To tell a stabilised camera mount its angle, a potentiometer must turn with the axis it measures, without slip or play, over as much as ±65°. Both shafts are 6 mm across, in line, 0.5 mm apart end to end, and each has a flat 2.5 mm from its centre; there is 13 mm of length between the bearing housing and the potentiometer's bush, the axis's shaft ends 7 mm from the housing, and screw heads leave a free circle of 15 mm. Only the potentiometer's friction loads it. Every aircraft has two measured axes, so 120 are made a year, and they are taken apart for service.

Play is the enemy here, not torque, so a plain rigid sleeve is better than a flexible one. It is turned from 7075-T6 and its bore reamed to 6 mm, which keeps both shafts in line.

At 12 mm long it leaves 0.5 mm free at each end of the 13 mm gap. The axis's shaft enters 6.5 mm and the potentiometer's 5 mm.

One M3 set screw bears on each flat, 3 and 9.5 mm from the end, so each lies over its own shaft. Both stand on the same side, which lines up the two flats and with them the sensor's zero.

The outside is 12 mm. That gives a 3 mm wall, six turns of M3 thread, which the harder alloy keeps sound through repeated service. A 4 mm set screw stands out by 0.5 mm and still turns inside the 15 mm circle.

The model, in FreeCAD:

```python
"""Coupling."""

import FreeCAD as App
import Part
from FreeCAD import Vector

M3 = 3
LEAD_IN = 0.3
AXLE_D = 6
COUPLING_D, COUPLING_L, COUPLING_SCREWS = 12, 12, (3, 9.5)


def sleeve(bore, outside, length, edge=0):
    part = Part.makeCylinder(outside / 2, length).cut(Part.makeCylinder(bore / 2, length))
    if edge:
        part = part.makeChamfer(edge, [e for e in part.Edges if isinstance(e.Curve, Part.Circle)])
    return part


part = sleeve(AXLE_D, COUPLING_D, COUPLING_L, LEAD_IN)
for z in COUPLING_SCREWS:
    part = part.cut(Part.makeCylinder(M3 / 2, COUPLING_D, Vector(0, 0, z), Vector(1, 0, 0)))

result = part
Part.show(result)
```
